One disc cutter near the rim of a boring head needs a holder. Four a year.

Datum: the head's axis and the front of its face plate.

- Cutter centre: radius 281.3, 95.7 mm above the face. The disc is 160 mm across and leans outward by 15 degrees.
- Its fixed shaft has shoulders 92 mm apart. The ends run on to 72 mm from the centre, 44 mm in diameter with flats 32 mm apart. One M12 screw goes through each end, 59 mm from the centre.
- Face plate: 40 mm thick, with an 82 mm wide radial slot open from radius 185 to the skirt at 352. The holder stands in it. The skirt rises 65 mm above the face. Behind the plate the head is already closed when the holder is welded in.

The rock pushes with up to 60 kN toward the shaft. The cutter is changed underground, from the front.

A one-piece fork keeps both shaft seats in line. It is flame-cut from 80 mm S355 plate; only the seats, the inner faces and the threads are machined.

The shaft's ends drop into a slot 44 mm wide and rest on flats 16 mm below the axis. The flats bear on 30 x 25.5 mm less the screw hole, so 30 kN press with about 48 MPa. Two M12 release the cutter toward the front.

The faces beside the shoulders are milled 93 mm apart, 0.5 mm of play a side. The throat lies 85 mm below the axis, 5 mm clear of the disc, with 25 mm corner radii.

The foot is cut at 15 degrees to the fork, so the cutter leans while the foot stands square. Its ends, at radii 185 and 325, run parallel to the head's axis and enter the slot straight. It goes through the full 40 mm, but only its front can be reached for welding. A seam 145 mm long on each side, with a 10 mm throat, takes the 60 kN at about 21 MPa. The outer arm clears the skirt's top edge by 2 mm.

CAD program (FreeCAD, mm):

```python
"""Low pedestal."""

import math
import FreeCAD as App
import Part
from FreeCAD import Vector

SIDES = (1, -1)  # right, left
PITCH = {3: 0.5, 6: 1, 8: 1.25, 10: 1.5, 12: 1.75, 16: 2, 20: 2.5, 24: 3}  # ISO metric coarse
TAP_DRILL = {3: 2.5, 6: 5, 8: 6.8, 10: 8.5, 12: 10.2, 16: 14, 20: 17.5, 24: 21}
CHAMBER = 75
FACE_T = 40
DISC_R, GAUGE_R = 80, 105
RIM_CUTTERS = [(302, 263, 15, 173, DISC_R), (343, 218, 35, 143, DISC_R), (378, 50, 55, 105, GAUGE_R)]  # track, angle, tilt, height of the tip, radius
RIM_FEET = [(185, 325, -FACE_T), (195, 310, -FACE_T), (150, 250, -FACE_T - CHAMBER)]  # their pedestals are let through the face: heel, toe, height of the foot
PEDESTAL_T, PEDESTAL_TOP, PEDESTAL_IN, PEDESTAL_ROOM, PEDESTAL_R, PEDESTAL_FACED, PEDESTAL_THREAD = 80, 4, 44.5, 5, 25, 40, (12, 26)
CUTTER_HALF = 72
CUTTER_END_D = 44
CUTTER_FLAT = 16
CUTTER_SCREW = 59
CUTTER_COLLAR = 46
FORK_PLAY = 0.5


def sin(degrees):
    return math.sin(math.radians(degrees))


def cos(degrees):
    return math.cos(math.radians(degrees))


def block(x, y, z):
    """A box from face to face."""
    return Part.makeBox(x[1] - x[0], y[1] - y[0], z[1] - z[0], Vector(x[0], y[0], z[0]))


def blind(diameter, depth, at, down):
    """A drilled hole with its point, down from its place."""
    drill = Part.makeCylinder(diameter / 2, depth, at, down)
    point = Part.makeCone(diameter / 2, 0, diameter / 2 * sin(31) / cos(31), at + down * depth, down)
    return drill.fuse(point)


def tapped(size, depth, at, down):
    """A blind thread, drilled three pitches deeper."""
    hole = blind(TAP_DRILL[size], depth + 3 * PITCH[size], at, down)
    return hole.fuse(Part.makeCylinder(size / 2, depth, at, down))


Y = Vector(0, 1, 0)


def rim_axis(track, tilt, height, radius):
    """Radius and height of the middle of a tilted cutter."""
    return track - radius * sin(tilt), height - radius * cos(tilt)


PEDESTAL_GAP = CUTTER_COLLAR + FORK_PLAY


def pedestal_outline(index):
    """A fork about the middle of one of the rim's cutters, x along its shaft and y toward the rock."""
    (track, _, tilt, height, radius), (heel, toe, sole) = RIM_CUTTERS[index], RIM_FEET[index]
    r, h = rim_axis(track, tilt, height, radius)
    flank = lambda x, at: (x, (at - r - x * cos(tilt)) / sin(tilt))
    floor = lambda at: ((at - r) * cos(tilt) - (sole - h) * sin(tilt), (at - r) * sin(tilt) + (sole - h) * cos(tilt))
    foot = [flank(-CUTTER_HALF, heel), floor(heel), floor(toe), flank(CUTTER_HALF, toe)]
    throat = -radius - PEDESTAL_ROOM

    # the throat's rounded corners
    x, y = PEDESTAL_IN - PEDESTAL_R, throat + PEDESTAL_R
    d = PEDESTAL_R * cos(45)
    right = Part.Arc(Vector(PEDESTAL_IN, y, 0), Vector(x + d, y - d, 0), Vector(x, throat, 0))
    left = Part.Arc(Vector(-x, throat, 0), Vector(-x - d, y - d, 0), Vector(-PEDESTAL_IN, y, 0))

    corners = [(-PEDESTAL_IN, y), (-PEDESTAL_IN, PEDESTAL_TOP), (-CUTTER_HALF, PEDESTAL_TOP), *foot,
               (CUTTER_HALF, PEDESTAL_TOP), (PEDESTAL_IN, PEDESTAL_TOP), (PEDESTAL_IN, y)]
    sides = Part.makePolygon([Vector(a, b, 0) for a, b in corners])
    bottom = Part.LineSegment(Vector(x, throat, 0), Vector(-x, throat, 0))
    return Part.Face(Part.Wire(sides.Edges + [right.toShape(), bottom.toShape(), left.toShape()]))


index = 0

plan = pedestal_outline(index)
fork = plan.extrude(Vector(0, 0, PEDESTAL_T))
fork = fork.cut(block((-PEDESTAL_GAP, PEDESTAL_GAP), (PEDESTAL_TOP - PEDESTAL_FACED, PEDESTAL_TOP), (0, PEDESTAL_T)))
fork = fork.cut(block((-CUTTER_HALF, CUTTER_HALF), (-CUTTER_FLAT, PEDESTAL_TOP), ((PEDESTAL_T - CUTTER_END_D) / 2, (PEDESTAL_T + CUTTER_END_D) / 2)))
for side in SIDES:
    fork = fork.cut(tapped(*PEDESTAL_THREAD, Vector(side * CUTTER_SCREW, -CUTTER_FLAT, PEDESTAL_T / 2), -Y))

result = fork.removeSplitter()
Part.show(result)
```
